Two hardened steel levers of a hand nipper cross face to face and need a permanent pivot, 50,000 a year, that holds one lever fast and lets the other turn with 0.03 to 0.1 mm of play, both on the diameter and along the axis. Measured from the joint plane, each lever is 7.2 mm thick at a flat 12.4 mm pad; the fixed lever has a 7.5 mm bore and the turning lever a 10 mm bore, both chamfered 0.3 mm, and nothing may stand more than 10.4 mm from that plane on either side. The pivot carries 3,955 N across its axis at full squeeze, resists the levers tilting apart when the tool twists wire, and works outdoors with only weekly oil.

Closing a plain rivet would clamp both levers, so this one has a shoulder. The 7.52 mm neck is a press fit in the fixed lever, and the shoulder seats on that lever's joint face. The setting force then passes through the shoulder's 26 mm² and not through the turning lever.

The journal is 9.94 mm in diameter and 7.26 mm long, which gives 0.06 mm of play both ways. Full load makes 3,955 / 44.4 = 89 MPa shear in the neck and 55 MPa bearing on the journal. Cold-headed 23MnB4 carries that without hardening, and stays soft enough for its tail to be upset.

The head is 12.4 mm across to cover the pad, and 2.6 mm high. The set tail is 11 mm across and 2 mm high. They end 9.86 and 9.2 mm from the joint plane, inside the 10.4 mm limit. The fitting surfaces are ground and the rivet is blackened.

CAD program (FreeCAD, mm):

```python
"""Rivet. As set. Its shoulder stands on the joint face of the lower lever, so the upper lever stays free."""

import math

import FreeCAD as App
import Part
from FreeCAD import Vector

PLATE = 7
SEAT_HEIGHT = 0.2
TURNING_BORE, FIXED_BORE, BORE_CHAMFER = 10, 7.5, 0.3
HEAD_D, HEAD_HEIGHT, HEAD_ROUND = 12.4, 2.6, 0.8
PLAY, END_PLAY = 0.06, 0.06  # between ground faces
NECK_D, NECK_ROUND = FIXED_BORE + 0.02, 0.3  # pressed into the lower lever
TAIL_D, TAIL_HEIGHT, TAIL_ROUND = 11, 2, 1.5  # the upset head
SEAT_Z = PLATE + SEAT_HEIGHT
JOURNAL_D, JOURNAL_LENGTH = TURNING_BORE - PLAY, SEAT_Z + END_PLAY


def rounded(corners):
    """A face through corners (u, v, radius). Only square corners take a radius, and the last has none."""
    points = [Vector(u, 0, v) for u, v, radius in corners]
    edges = []
    last = points[-1]
    for i, (u, v, radius) in enumerate(corners):
        point = points[i]
        if radius:
            back = (points[i - 1] - point).normalize() * radius
            ahead = (points[i + 1] - point).normalize() * radius
            middle = point + (back + ahead) * (1 - math.sqrt(0.5))
            edges.append(Part.LineSegment(last, point + back).toShape())
            edges.append(Part.Arc(point + back, middle, point + ahead).toShape())
            last = point + ahead
        else:
            edges.append(Part.LineSegment(last, point).toShape())
            last = point
    return Part.Face(Part.Wire(edges))


top, bottom = JOURNAL_LENGTH + HEAD_HEIGHT, -SEAT_Z - TAIL_HEIGHT
section = rounded([
    (0, bottom, 0), (TAIL_D / 2, bottom, TAIL_ROUND), (TAIL_D / 2, -SEAT_Z, 0), (NECK_D / 2 + BORE_CHAMFER, -SEAT_Z, 0),
    (NECK_D / 2, BORE_CHAMFER - SEAT_Z, 0), (NECK_D / 2, 0, NECK_ROUND), (JOURNAL_D / 2, 0, 0),
    (JOURNAL_D / 2, JOURNAL_LENGTH, NECK_ROUND), (HEAD_D / 2, JOURNAL_LENGTH, 0), (HEAD_D / 2, top, HEAD_ROUND), (0, top, 0)])
rivet = section.revolve(Vector(0, 0, 0), Vector(0, 0, 1), 360)

result = rivet
Part.show(result)
```
